This is the last piece of a six-axis arm: tools bolt to its front, and it houses a small circuit board.

Count from the last joint's nose plane toward the tool. A 76 mm spigot enters to 12.5 mm, with its 80 mm shoulder at 1.5 mm, held by eight radial M4 countersunk screws at 7.6 mm and clocked by a 4 mm pin at 10 mm. An 88 mm band, 12.6 mm wide, covers the screws; two M3 screws at 7 mm, at 90° and 270°, hold it.

The tool face lies at 63 mm and follows ISO 9409-1-50-4-M6: 63 mm pilot, 31.5 mm centring bore, four M6 threads and a 6 mm pin hole on a 50 mm circle.

Inside goes a 57 mm round board on four M2.5 screws on a 48 mm circle; it needs 25 mm of height. Two M8 panel sockets with M10 × 0.75 threads point sideways at 28 mm, at 135° and 225°.

It carries 6 kg and a peak of 54 N m, in steam and splashes. 500 a year.

Both ends are round and must run true to each other, so the part is turned from 6061 bar; the hole patterns and socket seats are milled or drilled. Anodising protects it against steam and wiping.

The outside starts at 88 mm, level with the band, and tapers to about 73 mm before the 63 mm pilot. Radii of 10 and 25 mm blend the taper into its neighbours, which leaves no groove for dirt.

The board's room is 60 mm across and ends 48 mm from the joint. That leaves 15 mm of floor under the tool face, and 9 mm below the centring bore. The M6 holes are 12 mm deep, with 10 mm of thread cut by a bottoming tap. The drill's point takes another 1.5 mm, so they stay blind by 1.5 mm, which keeps water out.

The sockets need flat seats on a round, tapered wall. Each gets an 18 mm spot face 35 mm from the axis, with 5 mm of metal for its thread.

CAD program (FreeCAD, mm):

```python
"""Tool flange. z = 0 is the last joint's nose plane, and z runs toward the joint, so the tool face lies at z = -63."""

import math
import FreeCAD as App
import Part
from FreeCAD import Vector

WRIST = 121


class Small:
    """Joints 4 to 6."""
    mouth, port_z, band = 88, 58, 13
    spigot, radial_m = 76, 4


GAP = 0.5
BAND_T = 1.5
LEAD_IN = 0.5
EDGE_BREAK = 0.3  # where a hand meets a cut edge
RADIAL_ANGLES = [22.5 + 45 * k for k in range(8)]
BAND_ANGLES = (90, 270)
SUNK = 0.3
DRAW = 0.1  # a collar's countersinks lie so much deeper than the spigot's threads, and their cones pull its shoulder tight
CLOCK_PIN = 4
CLOCK_ANGLE = 180
CLOCK_SLOT = 5
PIN_GRIP = 0.02  # the holes that keep the collars' and the carrier plates' pins (m6) are reamed so much under size
SEAL_GAP = 1.5
BOARD_THREAD = 8
FLANGE_L = WRIST - Small.port_z
FLANGE_D, FLANGE_TAPER, PILOT, PILOT_L, CENTRE_BORE, CENTRE_DEPTH, TOOL_PCD, TOOL_PIN = 73, (16, 35), 63, 6.5, 31.5, 6, 50, 6
FLANGE_BLENDS = (10, 25)  # at the two ends of its taper
SOCKET_ANGLES, SOCKET_Z, SOCKET_R, SOCKET_SPOT = (135, 225), -28, 35, 18
FLANGE_ROOM = 60
FLANGE_FLARE = (-15.5, -13.5)
FLANGE_FLOOR = -48
FLANGE_BOARD_PCD = 48
TOOL_THREAD = 12
TOOL_PIN_DEPTH = 7
METRIC = {2: (0.4, 2.4, 3.8, 1.5), 2.5: (0.45, 2.9, 4.5, 2), 3: (0.5, 3.4, 5.5, 2.5), 4: (0.7, 4.5, 7, 3), 5: (0.8, 5.5, 8.5, 4), 6: (1, 6.6, 10, 5)}
for s in (Small,):  # sizes that follow, and the stations along a joint
    s.collar = s.mouth - 2 * BAND_T
    s.band_z, s.sensor_z = -GAP - s.band / 2, -s.band + GAP
    s.radial_z, s.clock_z = round(-s.band + 1.12 * s.radial_m + 0.9, 1), s.sensor_z + CLOCK_SLOT / 2


def sin(degrees):
    return math.sin(math.radians(degrees))


def cos(degrees):
    return math.cos(math.radians(degrees))


def polar(r, angle):
    return r * cos(angle), r * sin(angle)


def bolt_circle(d, angles):
    return [polar(d / 2, a) for a in angles]


def chamfered(corners):
    """An outline of (r, z) points; a corner (r, z, c) is broken by c."""
    points = []
    for k, (r, z, *c) in enumerate(corners):
        for other in (corners[k - 1], corners[(k + 1) % len(corners)]) if c else ():
            share = c[0] / math.dist((r, z), other[:2])
            points.append((r + (other[0] - r) * share, z + (other[1] - z) * share))
        points += [] if c else [(r, z)]
    return points


def half_section(corners):
    """The face that a round piece is revolved from."""
    points = [Vector(r, 0, z) for r, z in chamfered(corners)]
    return Part.Face(Part.makePolygon(points + points[:1]))


def radial(angle, r, z):
    """A place on a round face, and the direction outward."""
    return Vector(*polar(r, angle), z), Vector(*polar(1, angle), 0)


def collar_holes(s):
    """Countersunk holes round a collar, the threads for its band, and the hole for its pin."""
    head = 1.12 * s.radial_m + SUNK
    holes = []
    for a in RADIAL_ANGLES:
        place, outward = radial(a, s.collar / 2, s.radial_z - DRAW)
        holes.append(Part.makeCone(head, 0, head, place, -outward))
        holes.append(Part.makeCylinder(METRIC[s.radial_m][1] / 2, 7, place, -outward))
    for a in BAND_ANGLES:
        place, outward = radial(a, s.collar / 2 - 7, s.band_z)
        holes.append(Part.makeCylinder(1.5, 14, place, outward))
    place, outward = radial(CLOCK_ANGLE, s.collar / 2, s.clock_z)
    holes.append(Part.makeCylinder((CLOCK_PIN - PIN_GRIP) / 2, 7, place, -outward))
    return holes


CORNERS = (45, 135, 225, 315)
QUARTERS = (0, 90, 180, 270)


def tool_flange_outline():
    """Outside from the collar to the face, the centring bore, and the room from its floor to the collar."""
    s = Small
    outside = [(s.collar / 2, -SEAL_GAP), (s.collar / 2, -GAP - s.band), (s.mouth / 2, -GAP - s.band, EDGE_BREAK), (s.mouth / 2, -FLANGE_TAPER[0]), (FLANGE_D / 2 + 0.5, -FLANGE_TAPER[1]),
               (FLANGE_D / 2 - 0.5, PILOT_L - FLANGE_L, 1), ((PILOT - 0.02) / 2, PILOT_L - FLANGE_L), ((PILOT - 0.02) / 2, -FLANGE_L, LEAD_IN)]
    centre = [(CENTRE_BORE / 2, -FLANGE_L, LEAD_IN), (CENTRE_BORE / 2, CENTRE_DEPTH - FLANGE_L), (0, CENTRE_DEPTH - FLANGE_L)]
    room = [(0, FLANGE_FLOOR), (FLANGE_ROOM / 2, FLANGE_FLOOR), (FLANGE_ROOM / 2, FLANGE_FLARE[0]), (s.spigot / 2, FLANGE_FLARE[1]), (s.spigot / 2, -SEAL_GAP, LEAD_IN)]
    return outside, centre, room


FLANGE_BOARD_ANGLES = [a + 22.5 for a in QUARTERS]

outside, centre, room = tool_flange_outline()
holes = collar_holes(Small)
flange = half_section(outside + centre + room).revolve(Vector(0, 0, 0), Vector(0, 0, 1), 360)
for depth, radius in zip(FLANGE_TAPER, FLANGE_BLENDS):
    flange = flange.makeFillet(radius, [e for e in flange.Edges if abs(e.CenterOfMass.z + depth) < 0.1])
for x, y in bolt_circle(TOOL_PCD, CORNERS):
    holes.append(Part.makeCylinder(3, TOOL_THREAD, Vector(x, y, -FLANGE_L)))
holes.append(Part.makeCylinder(TOOL_PIN / 2, TOOL_PIN_DEPTH, Vector(-TOOL_PCD / 2, 0, -FLANGE_L)))
for x, y in bolt_circle(FLANGE_BOARD_PCD, FLANGE_BOARD_ANGLES):
    holes.append(Part.makeCylinder(1.25, BOARD_THREAD, Vector(x, y, FLANGE_FLOOR - BOARD_THREAD)))
for a in SOCKET_ANGLES:  # M10 x 0.75 for the two M8 sockets
    place, outward = radial(a, SOCKET_R, SOCKET_Z)
    holes.append(Part.makeCylinder(SOCKET_SPOT / 2, 12, place, outward))
    holes.append(Part.makeCylinder(5, 8, place, -outward))
for hole in holes:
    flange = flange.cut(hole)

result = flange
Part.show(result)
```
